- Two fitters fix this plate to an outside wall with M8 anchors, then lower a 50 kg inverter on to it. It must hold the unit and another 1,200 N: 1,690 N in all.
- Datum: x from the unit's rear face into the unit, y from its middle, z from the undersides of its two hanging ears.
- The ears are centred on y ±200, 58 mm wide, and flat underneath from x 5.5 to 14.5.
- Three openings in the unit's back, at y 0 and ±200, are 66 mm wide and run from z 1 down to −51. They are free to x 27.
- The unit is locked by an M5 screw into its right side: face y 296.5, thread at x 17, z −84. That side's rear edge is recessed 3 mm from z −115 to −67.
- Between wall and unit there are at most 30 mm.
- Rain for life. 4,000 a year.

Each hook carries 1,690 / 2 = 845 N. With the load in the middle of the ear's flat, 11 mm from the plate's own middle, a root 60 mm wide and 2 mm thick sees 845 × 11 / 40 = 232 MPa. S355 bears that with a factor of 1.5.

The hooks are bent from the plate itself, so no weld carries the unit. Their tips rise 12 mm, and the unit cannot come off until it is lifted that far.

The anchor slots, 20×9 mm, lie 20 mm below the shelves. The anchors' heads stand in the unit's openings, so the plate can lie flat against its back. The slots forgive 6 mm of drilling error to either side.

A tab round the right edge takes the lock screw. Its 7 mm hole gives the M5 thread 1 mm all round for the play at the hooks.

It is laser cut, bent and hot-dip galvanised, so cut edges are covered.

The part in build123d (millimetres):

```python
"""Wall plate. The origin is the brief's, but x, y and z here are the brief's y, z and x.
HOOK_Z, ANCHOR_Z, LOCK_Z and WALL_PLATE_LOW are heights above the unit's feet."""

from build123d import *

THIN = 1.5
SHEET = 2
BOX_W = 590
SIDE_Y = BOX_W / 2
HOOK_Y, HOOK_Z, HOOK_W, HOOK_REACH, HOOK_TIP = 200, 579, 60, 17.5, 12  # close under the unit's folded top, which takes their pull
WALL_PLATE_W, WALL_PLATE_LOW, WALL_PLATE_R = 580, 477, 2
ANCHOR_YS, ANCHOR_Z, ANCHOR_SLOT = (-HOOK_Y, 0, HOOK_Y), 559, (20, 9)  # for M8 anchors
LOCK_X, LOCK_Z, LOCK_TAB, LOCK_END, LOCK_HOLE = 17, 495, 30, 10, 7  # the wide hole takes up the play of the hooks


def bent(path, t, r):
    """The section of sheet t thick, bent to the inside radius r along the middle line path."""
    with BuildLine() as line:
        FilletPolyline(*path, radius=r + t / 2)
    skin = line.wire().offset_2d(t / 2, side=Side.LEFT, closed=False)
    other = line.wire().offset_2d(t / 2, side=Side.RIGHT, closed=False)
    ends = [Edge.make_line(p, min((other @ 0, other @ 1), key=lambda q: (q - p).length)) for p in (skin @ 0, skin @ 1)]
    section = Face(Wire([*skin.edges(), *other.edges(), *ends]))
    return section if section.normal_at().Z > 0 else -section


low, skin, side = WALL_PLATE_LOW - HOOK_Z, -SHEET / 2, SIDE_Y + THIN + SHEET / 2
with BuildPart() as plate:
    with BuildSketch():
        with Locations((0, low)):
            RectangleRounded(WALL_PLATE_W, -low - 3 * SHEET, WALL_PLATE_R, align=(Align.CENTER, Align.MIN))
        with Locations(*[(y, ANCHOR_Z - HOOK_Z) for y in ANCHOR_YS]):
            SlotOverall(*ANCHOR_SLOT, mode=Mode.SUBTRACT)
    extrude(amount=-SHEET)
    with BuildSketch(Plane.YZ.offset(-HOOK_Y), Plane.YZ.offset(HOOK_Y)):
        add(bent([(-4 * SHEET, skin), (skin, skin), (skin, HOOK_REACH), (HOOK_TIP, HOOK_REACH)], SHEET, SHEET))
    extrude(amount=HOOK_W / 2, both=True)
    with BuildSketch(Plane.XZ.offset(HOOK_Z - LOCK_Z)):
        add(bent([(WALL_PLATE_W / 2 - 1, skin), (side, skin), (side, LOCK_X + LOCK_END)], SHEET, SHEET))
    extrude(amount=LOCK_TAB / 2, both=True)
    fillet(plate.edges().filter_by(Axis.Z).group_by(Axis.Y)[-1] + plate.edges().filter_by(Axis.X).group_by(Axis.Z)[-1], 2 * WALL_PLATE_R)
    with Locations(Location((side, LOCK_Z - HOOK_Z, LOCK_X), (0, 90, 0))):
        Hole(LOCK_HOLE / 2, SHEET)

result = plate.part
```
